On the back of a patient's wrist, an 8 mm hose splits into five 6 mm tubes inside a small two-part case. This is the half toward the hand. The datum is the centre of the joint plane, with x toward the fingers and y toward the thumb. The hose comes in along the x axis from behind, and its jacket ends at x -17. The tubes start at (-9.5, 24.5), (6, 24.5), (10, 12), (10, -4) and (10, -20.5) and head out at 155, 63, 40, 20 and 0 degrees from x. The lid takes 2.2 x 6.5 mm screws, heads 4.2 mm across, at (8.5, 3) and (-16.5, ±7.6). A fastening tape of 16 x 36 mm goes underneath at x -4. Tugs on the hose must not reach the joints inside. Keep it within 45 x 75 mm and 8 mm deep; 3,000 a year.

The case carries no air pressure; it holds tubes and takes the hose's tugs. It is an ABS moulding, a shallow tray with 1.6 mm walls, 6.5 mm deep.

The body is 30 x 64 mm with 13 mm corners, so nothing sharp lies on the wrist. A neck 24 mm wide runs back to x -21 and holds the hose. Its half-round notch has a radius of 3.6 mm against the hose's 4, so the closed halves press 0.4 mm into the jacket, and two of the three screws sit beside it to draw it shut. The tubes' notches have a radius of 2.9 mm and are only to guide them. They are 10 mm long for the sake of the one at (10, 12), which slants through the wall at 40 degrees: at 8 mm it would stop up to 0.9 mm short of the outside on the thumb's side and leave a lip that juts 1.1 mm into the tube's way. The lid's notches must match, so its designer is asked for the same 10 mm.

The notched walls lean by 3 degrees, so that the mould's halves shut on each other without scraping. The screws' heads sink into wells and seat 1.6 mm from the joint, which leaves 4.9 mm of thread in the lid. The wells stand clear of the tape, which gets a flat underside.

The part in build123d (millimetres):

```python
"""Manifold base. The lid, or the base, which is the lid's mirror image with wells for the screws' heads."""

from build123d import *

SHUT_OFF = 3  # degrees, on walls with notches, where the halves of a mould shut on each other
UP = (Align.CENTER, Align.CENTER, Align.MIN)
TUBE_D = 6
HOSE_D = 8
MANIFOLD_L, MANIFOLD_W, MANIFOLD_H, MANIFOLD_R, MANIFOLD_WALL = 30, 64, 13, 13, 1.6
THROAT_W, THROAT_END = 24, -21  # the neck that holds the hose
OUTLETS = {"thumb": (-9.5, 24.5, 155), "index": (6, 24.5, 63), "middle": (10, 12, 40), "ring": (10, -4, 20), "little": (10, -20.5, 0)}  # where each tube starts, and its heading
MANIFOLD_SCREWS = [(8.5, 3), (-16.5, 7.6), (-16.5, -7.6)]  # two draw the throat shut on the hose
HOSE_BITE = 0.4  # how far the two halves press into the hose's jacket


def manifold_body(inset):
    """One half of the manifold, from the joint at z = 0 up."""
    with BuildPart() as half:
        with BuildSketch() as plan:
            RectangleRounded(MANIFOLD_L - 2 * inset, MANIFOLD_W - 2 * inset, MANIFOLD_R - inset)
            with Locations((THROAT_END / 2 + inset / 2, 0)):
                Rectangle(-THROAT_END - inset, THROAT_W - 2 * inset)
            fillet(plan.vertices().group_by(Axis.X)[0], 4 - inset)
            fillet([v for v in plan.vertices() if abs(v.X + MANIFOLD_L / 2 - inset) < 0.01 and abs(v.Y) < THROAT_W / 2 + 0.01], 1.5 + inset)
        extrude(amount=MANIFOLD_H / 2 - inset, taper=SHUT_OFF)
        if inset < 1:
            fillet(half.edges().group_by(Axis.Z)[-1], 1.2)
    return half.part


lid = False

top = MANIFOLD_H / 2
with BuildPart() as half:
    add(manifold_body(0))
    add(manifold_body(MANIFOLD_WALL), mode=Mode.SUBTRACT)
    with Locations(*MANIFOLD_SCREWS):
        Cone(3.3, 3.4, top - 1, align=UP)
        if lid:
            Cylinder(0.9, top - 1.1, align=UP, mode=Mode.SUBTRACT)
        else:
            Cylinder(1.25, top, align=UP, mode=Mode.SUBTRACT)
            with Locations((0, 0, 1.6)):
                Cone(2.25, 2.35, top, align=UP, mode=Mode.SUBTRACT)
    for x, y, heading in OUTLETS.values():
        with Locations(Pos(x, y, 0) * Rot(0, 0, heading) * Rot(0, 90, 0)):
            Cylinder(TUBE_D / 2 - 0.1, 10, align=UP, mode=Mode.SUBTRACT)  # the halves guide each tube; long enough to clear the wall at a slant
    with Locations(Pos(THROAT_END, 0, 0) * Rot(0, 90, 0)):
        Cylinder(HOSE_D / 2 - HOSE_BITE, 6, mode=Mode.SUBTRACT)
    if not lid:
        mirror(about=Plane.XY, mode=Mode.REPLACE)

result = half.part
```
